Background: the rear wall of a small rover's sealed box holds its switches and sockets. Positions are in mm from the centre of the outer face, seen from behind; depth runs inward.

- Box 203.2 wide, 58 high. Side walls, 14.5 thick, start at depth 8.5; each has M4 screws at depth 13.3, y -15 and 2, and a 3 mm dowel at y -7.5.
- Top and bottom covers start at depth 8, with an M3 screw at x 0, depth 12. Their 2 mm foam, squeezed to 1.3, starts at depth 14.8.
- Two toggles at x 34 and -60 face 45 degrees upward: M6 bush 9 long, 2 mm nut, body 13.2 x 7.9.
- Charge socket (0, 0): 12 mm neck, 11 over flats; cap tether, 3 mm hole, at (22, 0).
- Aerial socket (87, 12.5): 6.35 mm thread, 11 mm hexagon inside. Its 7 mm square body reaches depth 12.5, and its lead leaves sideways at depth 9, toward x 0. The side wall's inner face, at x 87.1, is cut back to x 94.6 there, from y 6.5 to 18.5.
- Vent: 4 mm hole at (-30, -8), 12.7 mm patch inside.
- Fittings seal on 1 mm cord.
- Yearly need: 150.

Switches facing 45 degrees upward suggest a bevelled edge. An 8 mm bevel gives them their face and ends where the cover begins. I mill the wall from 17.5 mm thick 6061-T6 and anodise it; the switch seats need their own set-up at 45 degrees.

Each seat leaves a 6 mm panel, so 3 mm of the bush stands out for its 2 mm nut. The lightening pockets step down around the seats to leave metal there. Elsewhere they leave a 3 mm skin, which suits the short socket threads.

The charge socket's hole has two flats, 11.2 mm apart, and an 11.4 mm slot holds the aerial socket's hexagon, so neither turns when its nut is tightened. Seal recesses 0.8 mm deep squeeze the 1 mm cord by a fifth.

End rebates locate the side walls, with tapped holes and dowel holes in their faces. Ledges 1.3 mm deep take the covers' foam.

The model, in build123d:

```python
"""Rear wall."""

from build123d import *

BODY_W, BODY_L, WALL_H = 203.2, 254, 58
BEVEL, END_ROUND = 8, 2  # on the end walls
END_T, SIDE_T = 17.5, 14.5
LIP = 8.5  # of the end walls, in front of the side walls' ends
LEDGE_W, LEDGE_DEEP = 3, 1.3  # round the inside of the walls; lid and floor seat on metal, with their screws outside the gasket
COVER_SCREW_INSET = 12
CORNER_SCREW_Y = (-15, 2)
CORNER_INSET = 4.8
DOWEL_Y = -7.5
DOWEL_SEAT = 6
DOWEL_TIGHT = 2.98
POCKET_R = 5  # corners of the lightening pockets
END_SKIN = 3
REAR_POCKETS = [(-72, 72, -18.5, 12), (-48, 22, 0, 18.5), (46, 72, 0, 18.5)]
COVER_TAP = (3, 7, 8.5)
CORNER_TAP = (4, 11, 13)
PITCH = {2: 0.4, 3: 0.5, 4: 0.7}
INNER_X = BODY_W / 2 - SIDE_T
TOGGLE_X, TOGGLE_PANEL, TOGGLE_POCKET = (34, -60), 6, (19, 8.6, 2.5)  # main switch, lamp switch
TOGGLE_DROP = 0.7  # below the middle of the bevel
TOGGLE_D = 6
TOGGLE_BUSH = 9
JACK_AT = (0, 0)
JACK_NECK = 12
JACK_FLATS = 11
TETHER_X, TETHER_HOLE = 22, 3  # its barbed stem plugs a hole beside the socket
PANEL_PLAY = 0.2  # on the holes of all panel fittings
GLAND_W = 1.2
GLAND_DEEP = 0.8
VENT_AT = (-30, -8)
VENT_D = 4
SMA_AT = (87, 12.5)
SMA_D = 6.35
SMA_SLOT_W = 11.4
UP, DOWN = (Align.CENTER, Align.CENTER, Align.MIN), (Align.CENTER, Align.CENTER, Align.MAX)


def tapped(thread, deep, drilled):
    """A blind tapped hole, down from z = 0."""
    with BuildPart(mode=Mode.PRIVATE) as hole:
        Cylinder(thread / 2, deep, align=DOWN)
        Cylinder((thread - PITCH[thread]) / 2, drilled, align=DOWN)
    return hole.part


def pockets(boxes, z):
    with BuildSketch(Plane.XY.offset(z), mode=Mode.PRIVATE) as plan:
        for x0, x1, y0, y1 in boxes:
            with Locations(((x0 + x1) / 2, (y0 + y1) / 2)):
                RectangleRounded(x1 - x0, y1 - y0, POCKET_R)
    return plan.sketch


def gland(neck):
    """Diameter of the recess for the O-ring round a panel fitting."""
    return round(neck + 2 * GLAND_W, 1)


def ledges(thickness):
    """What the gaskets' ledges take from a wall's two inner edges."""
    with BuildPart(mode=Mode.PRIVATE) as strips:
        with Locations([(0, s * (WALL_H - LEDGE_DEEP) / 2, -thickness) for s in (-1, 1)]):
            Box(BODY_L, LEDGE_DEEP, LEDGE_W, align=UP)
    return strips.part


TOGGLE_SEATS = [Location((x, (WALL_H - BEVEL) / 2, -BEVEL / 2), (-45, 0, 0)) * Pos(0, -TOGGLE_DROP, -TOGGLE_PANEL) for x in TOGGLE_X]
SMA_SLOT = (REAR_POCKETS[0][1] - POCKET_R, SMA_AT[0] + 2)  # centres of its ends
TETHER_AT = (JACK_AT[0] + TETHER_X, JACK_AT[1])
END_COVER_HOLES = [Location((0, s * WALL_H / 2, -COVER_SCREW_INSET), (-90 * s, 0, 0)) for s in (-1, 1)]
END_CORNER_HOLES = [Location((s * INNER_X, y, -LIP - CORNER_INSET), (0, 90 * s, 0)) for s in (-1, 1) for y in CORNER_SCREW_Y]
END_DOWEL_HOLES = [Location((s * INNER_X, DOWEL_Y, -LIP - CORNER_INSET), (0, 90 * s, 0)) for s in (-1, 1)]


def end_wall():
    """What front and rear wall share: bevels, rebates for the side walls, ledges, and the holes in the edges."""
    with BuildPart(mode=Mode.PRIVATE) as wall:
        with BuildSketch(Plane.YZ) as section:
            Rectangle(WALL_H, END_T, align=(Align.CENTER, Align.MAX))
            chamfer(section.vertices().group_by(Axis.Y)[-1], BEVEL)
        extrude(amount=BODY_W / 2, both=True)
        with BuildSketch(Plane.XZ) as plan:
            Rectangle(BODY_W, LIP, align=(Align.CENTER, Align.MAX))
            fillet(plan.vertices().group_by(Axis.Y)[-1], END_ROUND)
            Rectangle(2 * INNER_X, END_T, align=(Align.CENTER, Align.MAX))
        extrude(amount=WALL_H, both=True, mode=Mode.INTERSECT)
        add(ledges(END_T), mode=Mode.SUBTRACT)
        with Locations(END_COVER_HOLES):
            add(tapped(*COVER_TAP), mode=Mode.SUBTRACT)
        with Locations(END_CORNER_HOLES):
            add(tapped(*CORNER_TAP), mode=Mode.SUBTRACT)
        with Locations(END_DOWEL_HOLES):
            Hole(DOWEL_TIGHT / 2, DOWEL_SEAT + 1)
    return wall.part


with BuildPart() as wall:
    add(end_wall())
    extrude(pockets(REAR_POCKETS, -END_SKIN), amount=-END_T, mode=Mode.SUBTRACT)
    with BuildSketch(Plane.XY.offset(-END_SKIN)):
        with Locations((sum(SMA_SLOT) / 2, SMA_AT[1])):
            SlotCenterToCenter(SMA_SLOT[1] - SMA_SLOT[0], SMA_SLOT_W)
    extrude(amount=-END_T, mode=Mode.SUBTRACT)
    with BuildSketch(*[Plane(seat) for seat in TOGGLE_SEATS]):
        RectangleRounded(*TOGGLE_POCKET)
    extrude(amount=-END_T - TOGGLE_POCKET[1], mode=Mode.SUBTRACT)
    with Locations(TOGGLE_SEATS):
        Cylinder((TOGGLE_D + PANEL_PLAY) / 2, TOGGLE_BUSH, align=UP, mode=Mode.SUBTRACT)
        Cylinder(gland(TOGGLE_D) / 2, GLAND_DEEP, align=UP, mode=Mode.SUBTRACT)
    with BuildSketch(), Locations(JACK_AT):  # two flats keep the socket from turning
        Circle((JACK_NECK + PANEL_PLAY) / 2)
        Rectangle(2 * JACK_NECK, JACK_FLATS + PANEL_PLAY, mode=Mode.INTERSECT)
    extrude(amount=-END_T, mode=Mode.SUBTRACT)
    with Locations(JACK_AT):
        Hole(gland(JACK_NECK) / 2, GLAND_DEEP)
    with Locations(Location((*SMA_AT, -END_SKIN), (180, 0, 0))):
        CounterBoreHole(round(SMA_D + PANEL_PLAY, 1) / 2, gland(SMA_D) / 2, GLAND_DEEP, END_SKIN)
    with Locations(VENT_AT):
        Hole(VENT_D / 2)
    with Locations(TETHER_AT):
        Hole(TETHER_HOLE / 2)

result = wall.part
```
